- The visible front of a robot's eye, round the iris.
- Measured forward from the eye's centre, on its axis of sight:
  - the hollow ball behind ends flat at 13 mm, where its edge has radii of 36.2 mm inside and 38.9 mm outside;
  - the iris, a separate disc 42 mm across and 5 mm thick, with a hole of 25.6 mm for the lens, has its back at 23 mm;
  - the camera's lens, 25 mm across, reaches to 26 mm and rolls ±10° about the axis.
- Ball and face tilt together by ±30° inside a ring of 42 mm inner radius, which they mustn't touch.
- No load but handling. It is looked at from close by, so the joint to the ball should hardly show.
- One a year; taken off only for repairs.

Seen from outside, ball and face should read as one eye. The front surface therefore starts flush with the ball's edge, at 38.9 mm radius, and curves in to the iris, inside the 42 mm that the ring allows.

Behind the edge a lip of 36.1 mm radius plugs 2 mm into the ball. It centres the face with about 0.15 mm of play and hides the glue.

The iris drops into a recess of 42.2 mm, on a ledge 3 mm thick at its back. The ledge's opening is 36 mm wide, and clears the lens by 5.5 mm all round. The iris clears it by only 0.3 mm, of which the play of lip and recess can take 0.15 + 0.1 = 0.25 mm, so face and iris are centred on the lens as they are glued. Twelve blind holes of 1.6 mm stand in a circle round the iris.

The section is a plain ring and could be turned, but from a block most of which would be cut away. Sintered in PA12 it comes with the recess and small holes finished, and its surface matches the ball's.

CAD program (CadQuery, mm):

```python
"""Eye face. Along its z, which looks out of the eye."""

import math
import cadquery as cq

EYEBALL_D = 82
EYE_FACE = 27
IRIS_D = 42
EYE_WALL = 2.5
EYE_SPLIT = -13
EYE_DOTS = 12
EYE_DOT_R = 28

r = EYEBALL_D / 2
rim, lip = math.sqrt(r * r - EYE_SPLIT ** 2), math.sqrt((r - EYE_WALL) ** 2 - EYE_SPLIT ** 2) - 0.15
face = (
    cq.Workplane("XZ")
    .moveTo(rim, -EYE_SPLIT)
    .lineTo(lip, -EYE_SPLIT)
    .lineTo(lip, -EYE_SPLIT - 2)
    .lineTo(lip - 2, -EYE_SPLIT - 2)
    .lineTo(lip - 5, EYE_FACE - 7)
    .lineTo(IRIS_D / 2 - 3, EYE_FACE - 7)
    .lineTo(IRIS_D / 2 - 3, EYE_FACE - 4)
    .lineTo(IRIS_D / 2 + 0.1, EYE_FACE - 4)
    .lineTo(IRIS_D / 2 + 0.1, EYE_FACE + 1)
    .spline([(r - 10, EYE_FACE - 0.5), (r - 5.5, EYE_FACE - 6), (rim, -EYE_SPLIT)], includeCurrent=True)
    .close()
    .revolve(360, (0, 0, 0), (0, 1, 0))
)
dots = (
    cq.Workplane("XY", origin=(0, 0, EYE_FACE + 2))
    .polarArray(EYE_DOT_R, 180 / EYE_DOTS, 360, EYE_DOTS)
    .circle(0.8)
    .extrude(-4)
)

result = face.cut(dots)
```
